Behind the wheel that rubs it, a string has to be held up before it drops to its tuning roller. Design the support.

- It is carried by a hardwood block 28 mm thick, in a through hole of up to 8 mm. The datum is the block's face where the tuner sits.
- The string crosses 46.5 mm from that face, on the far side of the block, and runs about 2 mm above the hole's axis.
- String: 0.5 mm steel wire at 25 N, turning 25 degrees over the support.
- It must not wander sideways or slip to another height, as either changes how the wheel rubs.
- The string slides over it during tuning.
- One a year.

A turn of 25 degrees at 25 N presses on the support with 2 x 25 x sin 12.6° = 11 N. It acts 18.5 mm outside the block, so the moment is 0.2 N m.

A plain round pin is enough. At 6 mm diameter the stress at the block is 10 MPa and the pin bends by less than 0.01 mm, so the string keeps its height. I make it 50 mm long: the full 28 mm in the wood for glue, and 22 mm outside.

A round groove at 46.5 mm holds the string sideways. It has a 2 mm radius and leaves a 4 mm core, which puts the wire 2 mm above the axis as asked. The wire lies on its round floor, clear of its edges.

Brass lets steel wire slide during tuning and wears before the string does. The pin is sawn from C360 bar, faced and chamfered at both ends and grooved on the lathe.

The model, in CadQuery:

```python
"""String saddle."""

import cadquery as cq

FINE_EDGE = 0.3
TIP_D = 6
WAIST_D = 4
WAIST_R = 2
SADDLE_L = 50
SADDLE_WAIST = 46.5


def waist(z):
    """Round groove that keeps a string in its place."""
    return (
        cq.Workplane("XZ")
        .moveTo(WAIST_D / 2 + WAIST_R, z)
        .circle(WAIST_R)
        .revolve(360, (0, 0, 0), (0, 1, 0))
    )


saddle = (
    cq.Workplane("XY")
    .circle(TIP_D / 2)
    .extrude(SADDLE_L)
    .edges("%CIRCLE")
    .chamfer(FINE_EDGE)
    .cut(waist(SADDLE_WAIST))
)

result = saddle
```
